On each side of a school robot's controller stands a piece that carries a cross beam, with a sensor head, above it. Measured along the robot from the piece's front hole, the rail below brings upright pins at 32 and 48 mm, the beam above one at 8 mm, and a lamp on the right two from above at 32 and 48 mm; a sounder on the left takes two level pins at 24 and 56 mm in the top row. Rail and beam are 40.2 mm apart, everything sits on an 8 mm grid, and the pins have 4.8 mm shanks for one 8 mm pitch, 6.1 mm collars that reach 0.75 mm in, and a 5.5 mm lip at the far end. Pupils lift the 510 g robot by the beam, rebuild it often indoors, and want at least 20 holes left free on each piece; 40,000 are needed a year, the same for both sides.

Pins arrive both upright and level, so I need holes in two directions on one grid. An open rectangle of 7.8 mm square bars gives them. At five pitches high it measures 39.8 mm and leaves 0.2 mm to rail and beam. Nine holes long would give 24 holes, and five pins would leave 19. Eleven long gives 28 and leaves 23. The pattern is symmetrical, so one piece serves both sides.

It is injection moulded in ABS, parted at half thickness. Sixteen holes lie along the pull; slides core the other twelve from the outer edges. Each hole is 4.84 mm at its waist, with 6.2 x 0.8 mm seats for collar and lip. No slide reaches the inner edges, so there the seat is a channel open to one face. Pockets 2.4 mm deep beside each cross hole core out the thick bar.

CAD program (CadQuery, mm):

```python
"""Side frame, drawn lying flat about its middle: X runs forward on the robot, with the front holes at x = 40, and Y runs up."""

import math
import cadquery as cq

PITCH = 8
BEAM = 7.8
HALF = BEAM / 2
HOLE_D = 4.84
SEAT_D, SEAT_DEEP = 6.2, 0.8
POCKET_W, POCKET_END, POCKET_DEEP, POCKET_RIB, TUBE_D = 4.3, 4, 2.4, 0.9, 6.7
DRAFT, HOLE_DRAFT = 0.6, 0.5
FRAME_HALF = (5 * PITCH, 2 * PITCH)
FRAME_LONG_HOLES, FRAME_LONG_CROSS = (0, 16, 24, 40), (8, 32)

SLOPE = math.tan(math.radians(DRAFT))
SEAT_FLOOR = HALF - SEAT_DEEP


def pin_hole():
    """A pin's hole along Z, cored from both ends, with a seat at each for the pin's collar or lip."""
    waist, mouth, seat = HOLE_D / 2, HOLE_D / 2 + SEAT_FLOOR * math.tan(math.radians(HOLE_DRAFT)), SEAT_D / 2
    rim = seat + SEAT_DEEP * SLOPE
    return (
        cq.Workplane("XZ")
        .polyline([
            (0, -HALF), (rim, -HALF), (seat, -SEAT_FLOOR), (mouth, -SEAT_FLOOR),
            (waist, 0),
            (mouth, SEAT_FLOOR), (seat, SEAT_FLOOR), (rim, HALF), (0, HALF),
        ])
        .close()
        .revolve(360, (0, 0), (0, 1))
    )


def slide_hole():
    """A pin's hole along Y, cored from +Y."""
    end = cq.Workplane("XZ", origin=(0, HALF, 0))
    return end.circle(HOLE_D / 2).extrude(BEAM).union(end.circle(SEAT_D / 2).extrude(SEAT_DEEP, combine=False))


def channel(depth=SEAT_DEEP + 0.2):
    """The seat at a cross hole's far end, where no slide reaches: it opens downward, with draft."""
    r, foot = SEAT_D / 2, SEAT_D / 2 + 0.1
    return (
        cq.Workplane(cq.Plane((0, -SEAT_FLOOR, 0), (1, 0, 0), (0, -1, -SLOPE)))
        .moveTo(-r, 0)
        .threePointArc((0, r), (r, 0))
        .lineTo(foot, -PITCH / 2 - 0.2)
        .lineTo(-foot, -PITCH / 2 - 0.2)
        .close()
        .extrude(depth)
    )


def pockets():
    """The two pockets that core a beam out above a hole along Y."""
    middle = (POCKET_RIB / 2 + POCKET_END) / 2
    tube = cq.Workplane("XZ").circle(TUBE_D / 2).extrude(HALF, both=True)
    return (
        cq.Workplane("XY", origin=(0, 0, HALF - POCKET_DEEP))
        .pushPoints([(middle, 0), (-middle, 0)])
        .rect(POCKET_END - POCKET_RIB / 2, POCKET_W)
        .extrude(POCKET_DEEP + 0.2)
        .cut(tube)
    )


def cross_hole():
    """A hole along Y with its channel and its pockets."""
    upper = pockets()
    return slide_hole().union(channel()).union(upper).union(upper.mirror("XY"))


def drilled_beam(beam, holes, cross_holes):
    """A flat beam: holes along Z at (x, y), and cross holes at (x, y, turn) whose round seat looks along the turned +Y."""
    pin, cross = pin_hole(), cross_hole()
    for x, y in holes:
        beam = beam.cut(pin.translate((x, y, 0)))
    for x, y, turn in cross_holes:
        beam = beam.cut(cross.rotate((0, 0, 0), (0, 0, 1), turn).translate((x, y, 0)))
    return beam


def ring(x, y):
    """An open frame whose bars' middles lie at +-x and +-y, drafted both ways from the parting line."""
    outline = cq.Sketch().rect(2 * x + BEAM, 2 * y + BEAM).vertices().fillet(HALF)
    body = cq.Workplane("XY").placeSketch(outline).extrude(HALF, taper=DRAFT).mirror("XY", union=True)
    # The opening is widest at the faces and narrows to the parting line
    flare = 2 * HALF * SLOPE
    opening = (
        cq.Workplane("XY", origin=(0, 0, -HALF))
        .rect(2 * x - BEAM + flare, 2 * y - BEAM + flare)
        .extrude(HALF, taper=DRAFT)
        .mirror("XY", union=True)
    )
    return body.cut(opening)


FRAME_CROSS = [(side * x, up * FRAME_HALF[1], 90 - up * 90) for x in FRAME_LONG_CROSS for side in (1, -1) for up in (1, -1)]
FRAME_CROSS += [(side * FRAME_HALF[0], up * PITCH, -side * 90) for side in (1, -1) for up in (1, -1)]

long, high = FRAME_HALF
holes = {(side * x, up * high) for x in FRAME_LONG_HOLES for side in (1, -1) for up in (1, -1)} | {(long, 0), (-long, 0)}

result = drilled_beam(ring(long, high), sorted(holes), FRAME_CROSS)
```
